Inside a benchtop centrifuge, a solenoid bolt and a lid switch must stand just under the deck. Design their support.

Zero is on the base's floor, straight below the eye that the bolt enters; x runs right, y to the rear. Both units have their mounting faces at y = 12 and their bodies in front. Their M3 threads are at x = -13 and -29, 217.5 mm up (bolt), and x = -7 and -19, 191.5 mm up (switch). The bolt's tip reaches x = 3.5.

The base has 4.5 mm holes at (-52, -1) and (-7, -1), reached from below. Two M4 studs hang from the deck at (-63, 38) and (-43, 38); their nuts end 231.8 mm up. The deck is fitted afterwards; 12 mm holes in the base, straight below the studs, then let a socket reach their lock nuts.

The bolt has 1.5 mm of play to front and rear in its eye. A tug on the locked lid lifts it with 57 N. The cabinet's side is at x = -90, and a board cover stands at x = 11.7. Spills may drip on it. We build 800 a year.

Position matters more than strength here: the bolt sits 217 mm above the floor and has only 1.5 mm of play. A post held at its foot alone could lean out of line, so this one is also tied to the deck.

It is one piece of 1.5 mm galvanised steel, laser-cut and folded. The upright carries both units on its front face, with 3.4 mm holes for M3 screws from behind. A flange along its right edge stiffens it and clears the bolt's tip by 2 mm.

The foot turns forward, so its screws stand 1 mm from the bolt's centre, front to rear, and the 57 N pull hardly tips the post. Clinch nuts in the foot take screws from under the base.

At the top a 36 mm wide tab meets the nuts on the deck's studs. Its 5.5 mm holes leave 0.75 mm all round the M4 studs, so the latch can be set before it is locked. A pair of slots takes a cable tie.

The part in build123d (millimetres):

```python
"""Latch post. The brief's zero lies at (-83, -168, 13.5) here."""

import math
from build123d import *

UP, DOWN, LEFT, RIGHT, FORE, AFT = (0, 0, 1), (0, 0, -1), (-1, 0, 0), (1, 0, 0), (0, -1, 0), (0, 1, 0)
CUT = Mode.SUBTRACT
CLEAR = {3: 3.4, 4: 4.5, 5: 5.5, 6: 6.6}  # clearance holes
CLINCH = {3: 4.2, 4: 5.4, 5: 6.4}  # holes for clinch nuts and standoffs
HALF = 174.5
FLOOR = 12
DECK = 250
HOOD_Z = 226
REAR = 416.5
SHEET = 1.5
PANEL_T = 1
STRONG_T = 2
BED = FLOOR + SHEET
PAINT = 0.2
FRAME_Y, FLANGE_Y = -215, -188
LEG_X = 163
LEG_Y = 121.5
LEG_END = 35
ROOF_X = (-70.5, 97.5)
SLOPE = 42
CROWN = 1700
CREASE_Y = -188.5
PANEL = Plane((0, CREASE_Y, DECK), RIGHT, (0, -math.sin(math.radians(SLOPE)), math.cos(math.radians(SLOPE))))
KEYS_X, KEY_COLUMN, KEY_ROW, KEY_MID = 104, 32, 12.8, -38.5
KEY_SEAT = -3.5
KEY_FLANGE = 1
SWITCH_H = 5
KEY_SPOTS = [((c - 1.5) * KEY_COLUMN, r * KEY_ROW) for c, r in [(0, 1), (0, 0), (0, -1), (1, 1), (1, 0), (1, -1), (2, -1), (3, 1)]]
VIEW_AT = (-114, -42)
PCB = 1.6
STANDOFF = 10
KEY_GAP = 0.7
LCD_Z, TAB_Z = -10.6, -30
KEY_Z = KEY_SEAT - KEY_GAP - KEY_FLANGE
KEY_BOARD_Z = KEY_Z - SWITCH_H
KEY_BOARD_HOLES = [(x * KEY_COLUMN, y * 19) for x in (-1, 1) for y in (-1, 1)]
MAIN_BOARD_HOLES = [(x, y) for x in (-75, 12, 75) for y in (-45, 45)]
LCD_HOLES = [(x, y) for x in (-40, 40) for y in (-14, 14)]
TAB_HOLES = [(x, y) for x in (-163, 163) for y in (-46, -6)]
LID_TOP = 284
TAIL_HALF = 101
PIVOT_Y = 187
PIVOT_Z = 276
BEVEL = 4.5
HINGE_T = 3
HINGE_X = TAIL_HALF + 2
HINGE_Y = (167, 268)
STOP = 8
STOP_Y = 181
WINDOW_T = 20
WINDOW_SEAT = 17
APRON = (90, 179)
WINDOW_Z = LID_TOP - BEVEL - WINDOW_T
SEAT_Z = WINDOW_Z + WINDOW_SEAT
WINDOW_HOLES = [(s * x, y) for s in (-1, 1) for x, y in ((120, -148), (50, 168))]
LATCH_X, LATCH_Y = -83, -168
BOLT_Z = 231
POST_X, POST_Y, STAY_Y, STAY_L = -155, -156, -130, 4.7
SHELL_R = 163
DRAFT = 2
PAN_Z = 135
PAN_T = 12
WELL_Z = 112
RING_R = 66
BOSS_XY = 92
PLATE_R = 62
PLATE_T = 5
DISC_T = 6
DISC_HUB = (22, 18.5)
SET_Z = 14
MAGNET, MAGNET_R, AIR_GAP = (15, 5), 26, 1.5  # north and south alternate; the coupling pulls 21 N and slips at 0.26 N m
MOTOR_SHAFT = 25
HAT_X = 42
PAN_UNDER, CLOSURE_Z, DISC_Z = PAN_Z - PAN_T, WELL_Z - STRONG_T, WELL_Z + AIR_GAP
MOTOR_Z = CLOSURE_Z - AIR_GAP - MOTOR_SHAFT  # the motor's disc is set flush with the shaft's tip
ROTOR_Z = 200
ROTOR_TURN = 22
HUB_SCREW_R = 22
TRAP_X, TRAP_Y, SHELF_Z, PORT_X = (120, 35), 450, 182, 12
HOSE_Z = SHELF_Z + 14
BARB = 26
PUMP_Y, MOUNT_H, PUMP_FOOT, PUMP_PORTS, PORT_TURN = 265, 20, 8, (105, 35), 45  # the ports are turned aside, so that their hoses bow
FAN_X, FAN_Z, FAN_PITCH, INLET_X, INLET_Z = -58, 160, 71.5, -135, 70
POST_TIE = (LATCH_X - 22, 130)
RING_T = 0.8  # a ring terminal


def spot(x, y, z, way=UP):
    """A place whose z axis points that way."""
    return Plane((x, y, z), z_dir=way).location


def ring(r, count, start, z, way=UP):
    return [spot(r * math.cos(a), r * math.sin(a), z, way) for a in (math.radians(start + k * 360 / count) for k in range(count))]


def on_crown(x, y):
    """The plane that touches the bezel's face there."""
    return PANEL.location * Pos(0, y, -CROWN) * Rot(0, math.degrees(math.asin(x / CROWN)), 0) * Pos(0, 0, CROWN)


def on_shell(angle, z):
    """A place on the chamber's outside, facing out."""
    return Rot(0, 0, angle) * Plane((SHELL_R - (DECK - z) * math.tan(math.radians(DRAFT)), 0, z), AFT, RIGHT).location


def behind(screws, grip):
    """The places of the nuts for these screws."""
    return [p * Pos(0, 0, -grip) * Rot(180, 0, 0) for p in screws]


KEYS, DISPLAY, OVER = on_crown(KEYS_X, KEY_MID), on_crown(*VIEW_AT), Rot(180, 0, 0)
BOARD = Pos(15, -132, FLOOR + STANDOFF)
ROTOR, PUMP = Rot(0, 0, ROTOR_TURN), Pos(0, PUMP_Y, BED + MOUNT_H)
UPPER_DISC, LOWER_DISC = ROTOR * Pos(0, 0, DISC_Z), ROTOR * Pos(0, 0, CLOSURE_Z - AIR_GAP) * OVER
SUCTION, VENT, FILTER, GAUGE = on_shell(45, 230), on_shell(90, 208), spot(-137, 240, DECK), spot(-HALF, 195, 222, LEFT)
FAN, INLET = (Plane((x, y, z), side, way).location for x, y, z, side, way in
              ((FAN_X, REAR - SHEET, FAN_Z, RIGHT, FORE), (INLET_X, REAR, INLET_Z, LEFT, AFT)))
HALL = spot(HAT_X, 0, 97, RIGHT)
PUMP_BARBS = [Pos(x, 0, HOSE_Z - BED - MOUNT_H) * Rot(0, 0, PORT_TURN) * spot(0, 7, 0, AFT) for x in PUMP_PORTS]
AT = {
    "Foot": [spot(x, y, FLOOR) for x in (-145, 145) for y in (-150, 380)],
    "Leg screw": [spot(x, s * y, FLOOR, DOWN) for s in (1, -1) for x in (LEG_X - 13, 13 - LEG_X) for y in (LEG_END + 9, LEG_Y - 13)],
    "Frame screw": [spot(x, FRAME_Y + 13, FLOOR, DOWN) for x in (-130, 50, 130)],
    "Post screw": [spot(x, POST_Y - 13, FLOOR, DOWN) for x in (-135, -90)],
    "Stay stud": [spot(POST_X + x, STAY_Y, DECK, DOWN) for x in (9, 29)],
    "Side screw": [spot(s * HALF, y, FLOOR + 14, (s, 0, 0)) for s in (1, -1) for y in (-110, 80, 250, 300, 390)],
    "Front screw": [spot(s * HALF, FLANGE_Y - 12, z, (s, 0, 0)) for s in (1, -1) for z in (40, 135)],
    "Lip screw": [spot(x, REAR + SHEET, HOOD_Z - 11, AFT) for x in (-100, 75)],
    "Shelf screw": [spot(x, REAR + SHEET, SHELF_Z - 12, AFT) for x in (0, 77.5, 155)],
    "Hinge screw": [spot(s * (HINGE_X - 12.5), y, DECK + HINGE_T) for s in (1, -1) for y in (HINGE_Y[0] + 7, HINGE_Y[1] - 8)],
    "Stop screw": [spot(x, STOP_Y + STOP / 2, DECK - SHEET, DOWN) for x in (-70, 70)],
    "Leaf screw": [spot(s * (APRON[0] + HINGE_T), y, SEAT_Z - WINDOW_SEAT / 2, (s, 0, 0)) for s in (1, -1) for y in (151, APRON[1] - 7)],
    "Roof screw": [spot(x, -100, FLOOR, DOWN) for x in (ROOF_X[0] - 9, ROOF_X[1] + 9)],
    "Pump mount": [spot(x, PUMP_Y + y, BED) for x in (-110, 110) for y in (-55, 55)],
    "Chamber screw": [spot(x, y, WELL_Z - SHEET, DOWN) for x in (BOSS_XY, -BOSS_XY) for y in (-BOSS_XY, BOSS_XY)],
    "Plate screw": ring(PLATE_R - 7, 4, 45, PAN_Z + PLATE_T),
    "Closure screw": [p for p in ring(RING_R - 7, 8, 22.5, CLOSURE_Z, DOWN) if abs(p.position.X) < HAT_X],
    "Hat screw": [p for p in ring(RING_R - 7, 8, 22.5, CLOSURE_Z - SHEET, DOWN) if abs(p.position.X) > HAT_X],
    "Motor screw": ring(32, 4, 45, MOTOR_Z + SHEET),
    "Hub screw": [ROTOR * p for p in ring(HUB_SCREW_R, 4, 15, ROTOR_Z)],
    "Window screw": [spot(x, y, WINDOW_Z, DOWN) for x, y in WINDOW_HOLES],
    "Tongue screw": [spot(LATCH_X - x, LATCH_Y, WINDOW_Z - STRONG_T, DOWN) for x in (13, 24)],
    "Pivot": [spot(s * TAIL_HALF, PIVOT_Y, PIVOT_Z, (s, 0, 0)) for s in (1, -1)],
    "Bezel screw": [PANEL.location * Pos(x, y, TAB_Z - SHEET) * OVER for x, y in TAB_HOLES],
    "Key board screw": [KEYS * Pos(x, y, KEY_BOARD_Z - PCB) * OVER for x, y in KEY_BOARD_HOLES],
    "Display screw": [DISPLAY * Pos(x, y, LCD_Z - PCB) * OVER for x, y in LCD_HOLES],
    "Main board screw": [BOARD * Pos(x, y, PCB) for x, y in MAIN_BOARD_HOLES],
    "Standoff": [BOARD * Pos(x, y, -STANDOFF) for x, y in MAIN_BOARD_HOLES],
    "Latch screw": [spot(LATCH_X - x, POST_Y + SHEET, z, AFT) for x, z in ((13, BOLT_Z), (29, BOLT_Z), (7, 205), (19, 205))],
    "Head screw": [spot(x, TRAP_Y + y, SHELF_Z + SHEET) for x in TRAP_X for y in (-17, 17)],
    "Fan screw": [FAN * Pos(x * FAN_PITCH / 2, y * FAN_PITCH / 2, -SHEET) * OVER for x in (-1, 1) for y in (-1, 1)],
    "Elbow": [Pos(x + s * PORT_X, TRAP_Y, SHELF_Z) * Rot(0, 0, 180 * (x + s == min(TRAP_X) - 1)) for x in TRAP_X for s in (1, -1)],
    "Earth stud": [spot(-100, 385, FLOOR), spot(-140, REAR, 170, FORE), spot(120, -145, FLOOR), spot(-140, 295, HOOD_Z, DOWN), spot(HALF, -145, 80, LEFT)],
    "Earth screw": [spot(0, -78, PAN_UNDER - RING_T, DOWN)],
    "Key switch": [KEYS * Pos(x, y, KEY_BOARD_Z) * Rot(0, 0, 90 * (y > 0 < x)) for x, y in KEY_SPOTS],
    "Magnet": [disc * p for disc in (UPPER_DISC, LOWER_DISC) for p in ring(MAGNET_R, 4, 45, DISC_T - MAGNET[1])],
    "Set screw": [disc * spot(DISC_HUB[0] / 2 + 0.2, 0, SET_Z, RIGHT) for disc in (UPPER_DISC, LOWER_DISC)],
}
AT["Foot screw"] = [p * Pos(0, 0, -3.4) * OVER for p in AT["Foot"]]
AT["Foot nut"] = [p * Pos(0, 0, SHEET) for p in AT["Foot"]]
AT["Grommet"] = [spot(p.position.X, REAR, HOSE_Z, AFT) for p in AT["Elbow"][:3]]
AT["Mount washer"] = behind(AT["Pump mount"], SHEET)
AT["Earth nut"] = [p * Pos(0, 0, SHEET) for p in AT["Earth stud"]]
AT["Earth lock nut"] = [p * Pos(0, 0, 3.2 + RING_T * (1 if k else 3)) for k, p in enumerate(AT["Earth nut"])]  # the ring terminals lie between the nuts
for _name, _seat, _rise in (("Mount screw", "Mount washer", 1), ("Mount nut", "Pump mount", MOUNT_H + PUMP_FOOT),
                            ("Stay nut", "Stay stud", SHEET), ("Stay lock nut", "Stay stud", STAY_L + SHEET)):
    AT[_name] = [p * Pos(0, 0, _rise) for p in AT[_seat]]
AT["Sensor nut"], AT["Pivot washer"] = [HALL], AT["Pivot"]
AT["Hose clamp"] = [SUCTION * Pos(0, 0, 32), SUCTION * spot(22, 0, 11, RIGHT), VENT * spot(27, 0, 18, RIGHT), *behind([FILTER, GAUGE], 23),  # at the barbs' tips
                    *[PUMP * p * Pos(0, 0, BARB - 7) for p in PUMP_BARBS], *[p * spot(0, -BARB, HOSE_Z - SHELF_Z, FORE) for p in AT["Elbow"][:3]]]
for _name in ("Leg", "Frame", "Post", "Roof", "Side", "Front", "Lip", "Shelf", "Hinge", "Fan"):
    _under = {"Side": PAINT + SHEET, "Front": PAINT + SHEET + PANEL_T, "Hinge": HINGE_T, "Fan": 25}.get(_name, SHEET)
    AT[f"{_name} nut"] = behind(AT[f"{_name} screw"], SHEET + _under)


def fold(plane, line, start, end, t=SHEET, inside=1):
    """A strip of sheet about a middle line in the plane, bent at so many thicknesses inside, from start to end along the plane's normal."""
    with BuildPart() as strip:
        with BuildSketch(plane.offset(start)):
            with BuildLine():
                FilletPolyline(*line, radius=(inside + 0.5) * t)
            trace(line_width=t)
        extrude(amount=end - start, dir=plane.z_dir)
    return strip.part


def pierce(places, d, reach=5):
    """Holes through the sheet at these places."""
    with Locations(*places):
        Cylinder(d / 2, 2 * reach, mode=CUT)


def bridges(plane, spots):
    """Pairs of slots for cable ties."""
    with BuildPart() as slots:
        with BuildSketch(plane):
            with Locations(*spots), GridLocations(9, 0, 2, 1):
                SlotOverall(7, 3, rotation=90)
        extrude(amount=2 * SHEET, both=True)
    return slots.part


XZ = Plane((0, 0, 0), RIGHT, FORE)  # its offsets run to the front

x, y, z, stay, top = LATCH_X + 6.25, POST_Y + SHEET / 2, BED + SHEET / 2, DECK - STAY_L - SHEET / 2, BOLT_Z + 7
with BuildPart() as post:
    add(fold(Plane.YZ, [(y, top), (y, z), (POST_Y - 22, z)], POST_X, x - 2 * SHEET))
    add(fold(Plane.YZ, [(y, BOLT_Z), (y, stay), (STAY_Y + 7, stay)], POST_X, POST_X + 36))
    add(fold(Plane.XY, [(POST_X, y), (x, y), (x, LATCH_Y - 9)], BED + 8, top))
    pierce(AT["Stay lock nut"], CLEAR[5])  # wide, so that the latch can be set
    pierce(AT["Latch screw"], CLEAR[3])
    pierce(AT["Post nut"], CLINCH[4])
    add(bridges(XZ.offset(-y), [POST_TIE]), mode=CUT)

result = post.part
```
